- Ties a drone's sloping leg to the edge of its tray, so that the leg doesn't spread on landing.
- Datum: where the leg's axis crosses the plane of the tray's underside; x outward, y along the craft, z up.
- The leg is a 30 mm laminate tube. It leans inward by 20 degrees as it rises, in the x-z plane.
- The tray is 2 mm thick. Its edge is at x = -18.3, and it has a 4.5 mm hole at x = -26.3, y = 0 for an M4 screw from above.
- A separate cap closes round the leg's outer side. Its two M3 screws run inward along x, at y = ±23 and z = -4.5.
- A 3 g landing pulls the leg outward with up to 400 N.
- The leg must not be drilled here, and has to slide through before it is clamped.
- 800 a year; exposed to wet grass.

A clamp holds the leg without a hole, at the place where it bends most. This is the inner half of a split collar, milled from 6061 and anodised.

It is a flat block 9 mm high, so its top lies against the tray, with the 30 mm bore cut through at 20 degrees. The slanted bore wanders sideways over that height, so the collar has a radius of 19.5. That leaves 1.9 mm at the thinnest edge.

A tab 16 wide reaches under the tray and has an M4 thread for the screw from above. The 400 N runs from the cap through two M3 screws, 200 N each, into threaded ears 5.5 thick, and on through the tab.

Between the halves there is a 1.5 mm gap, so that the screws close on the leg and not on metal. Slack, the collar lets the leg slide.

The part in FreeCAD (millimetres):

```python
"""Tray bracket. The origin is on the leg's axis at the block's mid-height: 4.5 below the brief's datum and 1.6 outward of it."""

import math
import FreeCAD as App
import Part
from FreeCAD import Vector

LEG_D = 30
FOAM_D = 43
TRAY_Z = 408
TRACK = 660
SPLAY = 20
SKID_Z = FOAM_D / 2
BRACKET_H, BRACKET_R, BRACKET_HALF, BRACKET_GAP, BRACKET_EAR, BRACKET_BLEND = 9, 19.5, 27, 1.5, 5.5, 2.5
BRACKET_SCREW_Y, BRACKET_TAB_W, TRAY_SCREW_X = 23, 16, 163
BRACKET_Z = TRAY_Z - BRACKET_H / 2


def sin(angle):
    return math.sin(math.radians(angle))


def cos(angle):
    return math.cos(math.radians(angle))


def tan(angle):
    return math.tan(math.radians(angle))


def leg_x(z):
    return TRACK / 2 - (z - SKID_Z) * tan(SPLAY)


BRACKET_TAB = TRAY_SCREW_X - leg_x(BRACKET_Z)


def bore(shape, places, out, d, depth):
    """Holes from faces that look toward 'out'."""
    return shape.cut([Part.makeCylinder(d / 2, depth, p - out * depth, out) for p in places])


LEG_WAY = Vector(-sin(SPLAY), 0, cos(SPLAY))


def clamp(side):
    """Half a collar with two ears; the inner half has a tab that lies under the tray."""
    ears = BRACKET_GAP / 2 + BRACKET_EAR
    low = -BRACKET_H / 2
    body = Part.makeCylinder(BRACKET_R, BRACKET_H, Vector(0, 0, low))
    parts = [Part.makeBox(2 * ears, 2 * BRACKET_HALF, BRACKET_H, Vector(-ears, -BRACKET_HALF, low))]
    if side < 0:
        parts.append(Part.makeBox(-BRACKET_TAB, BRACKET_TAB_W, BRACKET_H, Vector(BRACKET_TAB, -BRACKET_TAB_W / 2, low)))
        parts.append(Part.makeCylinder(BRACKET_TAB_W / 2, BRACKET_H, Vector(BRACKET_TAB, 0, low)))
    body = body.multiFuse(parts).removeSplitter()

    # Upright edges have their centres at mid-height
    upright = [(e, e.CenterOfMass) for e in body.Edges if abs(e.CenterOfMass.z) < 0.1]
    body = body.makeFillet(BRACKET_BLEND, [e for e, c in upright if abs(math.hypot(c.x, c.y) - BRACKET_R) < 1e-3 and abs(c.y) > 1])
    upright = [(e, e.CenterOfMass) for e in body.Edges if abs(e.CenterOfMass.z) < 0.1]
    body = body.makeFillet(1, [e for e, c in upright if abs(c.y) > BRACKET_HALF - 0.1])

    start = -BRACKET_GAP / 2 if side < 0 else BRACKET_GAP / 2 - 2 * BRACKET_R
    other_half = Part.makeBox(2 * BRACKET_R, 2 * BRACKET_HALF + 2, BRACKET_H + 2, Vector(start, -BRACKET_HALF - 1, low - 1))
    return body.cut(other_half)


bracket = clamp(-1)
bracket = bore(bracket, [LEG_WAY * LEG_D], LEG_WAY, LEG_D, 2 * LEG_D)
bracket = bore(bracket, [Vector(0, y, 0) for y in (-BRACKET_SCREW_Y, BRACKET_SCREW_Y)], Vector(1, 0, 0), 3, 2 * BRACKET_EAR)
bracket = bore(bracket, [Vector(BRACKET_TAB, 0, BRACKET_H)], Vector(0, 0, 1), 4, 2 * BRACKET_H)

result = bracket
Part.show(result)
```
